Three identical windings share the twelve teeth of an outrunner's core, which faces fourteen magnets; 15,000 windings are needed a year. Each must give about 0.025 V·s/rad from 0.16 mWb a tooth, and the three are joined in delta to carry 45 A of supply current for hours in moving air. Measured from the motor's mounting face, the insulated core runs from 17.3 to 47.45 mm. Its teeth are 3.6 mm wide over the coat, with room for wire between radii of 10.7 and 19.1 mm and openings of 1.8 mm between the shoes. Below the core stands a fixed metal neck of 9 mm radius, which widens to 9.5 mm between 13 and 12 mm, and the base rises to 9 mm around it. Over the coils, a spinning cap begins at 52 mm. External leads are soldered on at the base side.

With seven pole pairs and a winding factor of 0.933, 0.025 V·s/rad takes 24 turns, so each of four teeth gets six. The teeth are two neighbouring pairs on opposite sides of the core, and the two coils of a pair are wound in opposite senses.

The conductor is 1.2 mm enamelled copper, or a soft bundle of 16 strands of 0.3 mm with the same copper. Six turns fit in one layer at 1.33 mm pitch, and the wire still passes the 1.8 mm openings. One unbroken length of about 1.9 m has 29 mΩ and no joints inside the core. It is laid on the teeth and varnished there.

The link between the pairs is an arc of 10.6 mm radius, which leaves 1 mm of air to the neck. It climbs from 13 to 15.2 mm, so that the links of all three phases nest. Each end finishes beside the start or end of another phase, parallel for nearly 8 mm, and a lead can be soldered along both.

The model, in CadQuery:

```python
"""Phase winding."""

import math
import cadquery as cq

TEETH = 12
SHEET_T = 0.35
SHEETS = 85
CORE_Z = 17.5
CORE_L = SHEETS * SHEET_T
TOOTH_W = 3.2
COAT_T = 0.2  # epoxy on the slots and end faces
PHASES = 3
WIRE_D = 1.2
ENAMEL = 0.04  # room for it is left all round the wire
TURNS = 6
TURN_PITCH = 1.33
FIRST_TURN_R = 11.75
LEG_SIDE = TOOTH_W / 2 + COAT_T + ENAMEL + WIRE_D / 2  # from the middle of a tooth to the wire's centre
PHASE_COILS = ((1, -1), (0, 1), (6, -1), (7, 1))  # tooth and sense, in the order of winding
WIRE_BEND = 1.5
CROSSOVER_Z = 13.4  # from one coil of a pair to the other
LINK_R = 10.6  # from one pair to the other, half round the neck with 1 mm of air, and climbing so that the three links nest
LINK_Z = (13, 15.2)
LINK_STEP, LINK_BEND = 20, 6
JOINT_R, JOINT_Z, JOINT_LAP = 14.7, 13, 6  # pigtail: a start and an end come out side by side, and a lead is soldered along them
JOINT_SLEEVE_L = 10  # goes on over the free end of the pigtail


def polar(radius, angle, along=0.0):
    """The point (radius, along), turned about Z."""
    a = math.radians(angle)
    return cq.Vector(
        radius * math.cos(a) - along * math.sin(a),
        radius * math.sin(a) + along * math.cos(a),
        0,
    )


def at(spot, z, bend=WIRE_BEND):
    return spot + cq.Vector(0, 0, z), bend


def coil_corners(tooth, sense, outward):
    """One coil: where its first leg starts, the corners of its end turns with their radius, and where its last leg ends."""
    turns = range(TURNS) if outward else reversed(range(TURNS))
    legs = [
        polar(FIRST_TURN_R + turn * TURN_PITCH, tooth * 360 / TEETH, side * LEG_SIDE)
        for turn in turns
        for side in (-sense, sense)
    ]
    corners = []
    for n, (leg, next_leg) in enumerate(zip(legs, legs[1:])):
        bend = (next_leg - leg).Length / 2
        z = CORE_Z - COAT_T - bend if n % 2 else CORE_Z + CORE_L + COAT_T + bend
        corners += [at(leg, z, bend), at(next_leg, z, bend)]
    return legs[0], corners, legs[-1]


ROOT_ANGLE = math.degrees(math.atan2(LEG_SIDE, FIRST_TURN_R))
JOINT_ANGLE = 2 * 360 / TEETH + ROOT_ANGLE  # one tooth on from a phase's start


def phase_corners():
    """The wire of one phase from start to end, as corners with their bend radius."""
    def tail(angle, side):
        """Into a pigtail, on its inner or outer side; both wires point the same way."""
        spots = (-JOINT_SLEEVE_L / 2 - WIRE_BEND - (side > 0) * WIRE_D, JOINT_LAP / 2)
        return [at(polar(JOINT_R + side * WIRE_D / 2, angle, along), JOINT_Z) for along in spots]

    first, second, third, fourth = (coil_corners(tooth, sense, n % 2 == 0) for n, (tooth, sense) in enumerate(PHASE_COILS))
    low, high = LINK_Z
    corner_r = LINK_R / math.cos(math.radians(LINK_STEP / 2))
    link = [at(polar(corner_r, ROOT_ANGLE + angle), low + (high - low) * angle / 180, LINK_BEND) for angle in range(LINK_STEP, 180, LINK_STEP)]
    last_joint = JOINT_ANGLE + 2 * 360 / PHASES
    return [*tail(JOINT_ANGLE, -1)[::-1], at(first[0], JOINT_Z), *first[1],
            at(first[2], CROSSOVER_Z), at(second[0], CROSSOVER_Z), *second[1],
            at(second[2], low), *link, at(third[0], high), *third[1],
            at(third[2], CROSSOVER_Z), at(fourth[0], CROSSOVER_Z), *fourth[1],
            at(fourth[2], JOINT_Z), at(polar(JOINT_R, last_joint - 2 * 360 / TEETH), JOINT_Z, LINK_BEND), *tail(last_joint, 1)]


corners = phase_corners()
here = corners[0][0]
edges = []
for (before, _), (corner, bend), (after, _) in zip(corners, corners[1:], corners[2:]):
    way_in, way_out = (corner - before).normalized(), (after - corner).normalized()
    setback = bend * math.tan(way_in.getAngle(way_out) / 2)
    arc_start, arc_end = corner - way_in * setback, corner + way_out * setback
    if (arc_start - here).Length > 0.001:
        edges.append(cq.Edge.makeLine(here, arc_start))
    edges.append(cq.Edge.makeTangentArc(arc_start, way_in, arc_end))
    here = arc_end
edges.append(cq.Edge.makeLine(here, corners[-1][0]))
path = cq.Wire.assembleEdges(edges)

winding = (
    cq.Workplane(cq.Plane(origin=corners[0][0], normal=corners[1][0] - corners[0][0]))
    .circle(WIRE_D / 2)
    .sweep(path, transition="transformed")
)

result = winding
```
